This is the upright of a glazed folding-door leaf, 1925 mm high and 64 mm thick, on the edge that hinges to the next leaf and hangs over a floor carriage. Hinge centres are 145, 1358 and 1809 mm above the leaf's foot. Each hinge has four M5 screws, 17 and 51 mm either side of centre and 10.2 mm from the outdoor face; its 3 mm pad lies 11 to 14 mm in from the edge, with a backing plate, 14.3 mm wide and 7.9 mm thick, behind its seat. The lowest hinge passes 920 N of weight to the carriage, and wind puts 590 N on each of the top and bottom ones. Rails meet it at 45 degrees on cleats of 17.5 x 59.2 mm. A rubber seal against the next leaf snaps in along the indoor side of the hinge edge; its foot is 13.4 mm wide and lies 10 to 14 mm in. A 28 mm glass unit, fitted from indoors with a clip-in bead, has its edge 69 mm from the hinge edge and its outdoor face 7 mm inside the leaf's. Outdoors; 2,000 a year.

Hinge seat, cleat chamber and glass rebate all run the full height, so one 6063-T6 extrusion provides them. It is mitred, drilled in a jig and anodised.

The core is a closed box, 23 mm wide and the full 64 mm deep, with 2 mm walls and a 3 mm floor. Its chamber of 18 x 60 mm takes the cleats with under 1 mm of play. Toward the hinge edge, a 3 mm ledge lies 14 mm in and seats the hinge pads, with room behind it for the backing plates. The same groove, mirrored indoors, holds the seal.

Wind reaches the box from that ledge through the outdoor flange, which bends most at its root. The flange therefore grows from 3 mm to 4.6 mm there.

On the glass side, the outdoor flange reaches 12 mm over the unit's edge and leaves 5 mm for a gasket. Indoors, a 0.7 mm nib and a small hook hold the bead. Near each end, one countersunk hole takes the cleat's screw, and a second lets adhesive in.

The model, in OpenSCAD:

```openscad
/*
Roller stile. x = 0 is the hinge edge, y = 0 the indoor face and z = 0 mid-height.
OUTER_HINGES are heights above the door frame's foot, which lies 47 mm below the leaf's.
*/

$fn = 96;

FRAME_H = 2019;
LEAF_H = 1925;
LEAF_T = 64;
WALL = 2;
MID = FRAME_H / 2;
LEDGE = 14;
LEDGE_T = 3;
MOUTH = 27;
CHANNEL = 40;
FLOOR_T = 3;
FLANGE_T = 2.4;
BEAD_X = 81;
OUTER_T = 3;  // the outdoor flange bears the carriage, and thickens toward its root
HAUNCH_X = 25.5;
ROOT_T = 4.6;
POCKET_X = 63;
NIB_X = 63.7;
HOOK_X = 66;
GLASS_Y = 29;
GASKET_T = 5;
CLEAT_Y = 27;
CLEAT_SCREW_IN = 88;
GLUE_IN = 68;
FLAP_SCREWS = [-51, -17, 17, 51];
FLAP_SCREW_Y = 10.2;
OUTER_HINGES = [192, 1405, 1856];
eps = 0.01;

module patch(x0, x1, y0, y1) {
    translate([x0, y0]) square([x1 - x0, y1 - y0]);
}

// flange with its hinge groove
module flange() {
    lip = (LEAF_T - MOUTH) / 2;
    r = 1;
    polygon(concat(
        [for (a = [180 : 360 / $fn : 270]) [r + r * cos(a), r + r * sin(a)]],
        [
            [CHANNEL, 0], [CHANNEL, FLANGE_T],
            [LEDGE + LEDGE_T, FLANGE_T], [LEDGE + LEDGE_T, lip],
            [LEDGE - 5, lip], [LEDGE - 5, lip - 2.8],
            [LEDGE - 3.5, lip - 2.8], [LEDGE - 3.5, lip - WALL],
            [LEDGE, lip - WALL], [LEDGE, WALL], [0, WALL]
        ]
    ));
}

module haunch() {
    polygon([
        [LEDGE + LEDGE_T, LEAF_T], [LEDGE + LEDGE_T, LEAF_T - OUTER_T],
        [HAUNCH_X, LEAF_T - OUTER_T], [CHANNEL, LEAF_T - ROOT_T], [CHANNEL, LEAF_T]
    ]);
}

module pocket() {
    difference() {
        patch(CHANNEL, POCKET_X, 0, LEAF_T);
        patch(CHANNEL + FLOOR_T, POCKET_X - WALL, WALL, LEAF_T - WALL);
    }
}

module hook() {
    pane = GLASS_Y - GASKET_T;
    difference() {
        patch(POCKET_X, HOOK_X, pane + 0.6, GLASS_Y - 0.2);
        patch(POCKET_X - eps, POCKET_X + 1.6, pane, pane + 3);
    }
}

module leaf_bar() {
    linear_extrude(LEAF_H + 2 * eps, center = true) union() {
        pocket();
        flange();
        translate([0, LEAF_T]) mirror([0, 1]) flange();
        haunch();
        patch(POCKET_X, NIB_X, 0, WALL);  // the bead snaps in behind this nib
        hook();  // and its toe slides under this hook
        patch(POCKET_X, BEAD_X, LEAF_T - WALL, LEAF_T);
        patch(BEAD_X - WALL, BEAD_X, LEAF_T - WALL - 1, LEAF_T);
    }
}

module mitres() {
    x0 = -eps;
    x1 = BEAD_X + eps;
    translate([0, LEAF_T + eps, 0])
        rotate([90, 0, 0])
            linear_extrude(LEAF_T + 2 * eps)
                polygon([
                    [x0, x0 - LEAF_H / 2], [x1, x1 - LEAF_H / 2],
                    [x1, LEAF_H / 2 - x1], [x0, LEAF_H / 2 - x0]
                ]);
}

// [z, y] of a point near each end of the channel floor
function floor_points(distance) =
    [for (end = [-1, 1]) [end * (LEAF_H / 2 - distance), CLEAT_Y]];

// Places a tool at each [z, y], pointing along +x.
module drill_at(x, points) {
    for (p = points)
        translate([x, p[1], p[0]]) rotate([0, 90, 0]) children();
}

module hole(d, depth) {
    translate([0, 0, -eps]) cylinder(d = d, h = depth + 2 * eps);
}

module csk_hole(d, csk_d, depth) {
    hole(d, depth);
    // 90 degree countersink
    translate([0, 0, -eps]) cylinder(r1 = csk_d / 2 + eps, r2 = 0, h = csk_d / 2 + eps);
}

hinge_screws = [for (h = OUTER_HINGES, z = FLAP_SCREWS) [h - MID + z, LEAF_T - FLAP_SCREW_Y]];

difference() {
    intersection() {
        leaf_bar();
        mitres();
    }

    // A countersunk screw draws each end up to the mitre; adhesive is injected through the hole beside it.
    drill_at(CHANNEL, floor_points(CLEAT_SCREW_IN)) csk_hole(6.2, 11.3, FLOOR_T);
    drill_at(CHANNEL, floor_points(GLUE_IN)) hole(5.5, FLOOR_T);

    drill_at(LEDGE, hinge_screws) hole(5.5, LEDGE_T);
}
```
